- Keeps three servo-lead connectors in place at a robot arm's elbow, so that a wrist servo can be unplugged and changed.
- Datum: elbow axis along y, y outward from the arm's middle, x toward the wrist, z up, mm.
- It sits on a standard servo: case 40.4 x 20, middle at x 10.1, z 0, standing out to y 55. Outer faces of its ears at y 28.5. M3 ear screws at z ±5, 49.5 apart.
- The servo's own lead leaves the rear of the case between y 49.6 and 52.8.
- Connectors: 18 x 8 x 2.8 each, plug and socket joined, lying along x. The sockets, at the rear, stay; the plugs pull out forwards.
- The arm swings, so nothing may shake loose.
- 100 a year.

The servo already has screws in the right place, so the clip is a saddle over the upper half of its case, with two feet 2 mm thick under the upper ear screws. It needs no holes of its own in the arm, only screws 2 mm longer.

The saddle's wall is 1.2 mm, with 0.2 mm of play round the case. It ends at y 47.8, clear of the servo's lead.

On top stand two rails, 3 mm thick and 8.8 mm apart. Three connectors on edge take 8.4 mm, so they fit side by side with a little play. The rails are 5.6 mm high against connectors of 8 mm, which leaves an edge to grip. They end at x 22.5, so they hold the glued sockets, and the plugs in front are free to pull.

The clip is printed solid in PLA, standing on its feet, with support under the rails.

CAD program (build123d, mm):

```python
"""Plug clip. A saddle on the elbow servo, under the servo's two upper screws, with two rails for the wrist leads' plugs."""

from build123d import *

DOWN = (Align.CENTER, Align.CENTER, Align.MAX)
SIDES = (-1, 1)
M3_CLEAR = 3.3
BIG_L = 40.4
BIG_W = 20
BIG_EARS = 54.5
EAR_T = 2.5
BIG_AXIS = 10.1
BIG_MID = BIG_AXIS - BIG_L / 2
BIG_HOLES = [(BIG_MID + a * 49.5 / 2, b * 5) for a in SIDES for b in SIDES]
FORK_HALF = 26
CLIP_WALL, CLIP_FROM, CLIP_RAIL, CLIP_RAIL_X, CLIP_RAIL_TOP = 1.2, 33, 3, (0, 22.5), 17
CLIP_PLAY, CLIP_FOOT = 0.2, 2
PLUG_T = 2.8


def facing(origin, z_dir, x_dir):
    return Plane(origin=origin, x_dir=x_dir, z_dir=z_dir).location


def flank(y):
    """The sketch plane at y, with x and z as its axes; it faces to the right."""
    return Plane.XZ.offset(-y)


def drill_at(places, diameter, depth, lead_in=0):
    """Cuts holes from each place along its -z."""
    with Locations(*places):
        Cylinder(diameter / 2, depth, align=DOWN, mode=Mode.SUBTRACT)
        if lead_in:
            Cone(diameter / 2, diameter / 2 + lead_in, lead_in, align=DOWN, mode=Mode.SUBTRACT)


ELBOW_SERVO = facing((0, FORK_HALF + EAR_T, 0), (0, -1, 0), (-1, 0, 0))
FLIP = Rot(180, 0, 0)


def on_ears(servo, holes, z=EAR_T):
    return [servo * Pos(x, y, z) * FLIP for x, y in holes]


ears, room = FORK_HALF + EAR_T, (BIG_L + 2 * CLIP_PLAY, BIG_W / 2 + CLIP_PLAY)
rails, top = (CLIP_FROM, CLIP_FROM + CLIP_RAIL + 3 * PLUG_T + 2 * CLIP_PLAY), room[1] + CLIP_WALL
standing = (Align.CENTER, Align.MIN)
with BuildPart() as clip:
    for length, height, depth in ((BIG_EARS + 2, BIG_W / 2, CLIP_FOOT), (room[0] + 2 * CLIP_WALL, top, rails[1] + CLIP_RAIL - ears)):  # feet, saddle
        with BuildSketch(flank(ears)) as outline:
            with Locations((-BIG_MID, 0)):
                Rectangle(length, height, align=standing)
                fillet(outline.vertices().group_by(Axis.Y)[-1], 1 + CLIP_WALL)
                RectangleRounded(room[0], 2 * room[1], 1, mode=Mode.SUBTRACT)
        extrude(amount=-depth)
    drill_at(on_ears(ELBOW_SERVO, BIG_HOLES[::2], -CLIP_FOOT), M3_CLEAR, CLIP_FOOT)
    rear, front = CLIP_RAIL_X
    for y in rails:
        with BuildSketch(flank(y)) as rail:
            Polygon((rear - 3, top), (front + 3, top), (front, top + 2), (front, CLIP_RAIL_TOP), (rear, CLIP_RAIL_TOP), (rear, top + 2), align=None)
            fillet(rail.vertices().group_by(Axis.Y)[-1], 3)
        extrude(amount=-CLIP_RAIL)

result = clip.part
```
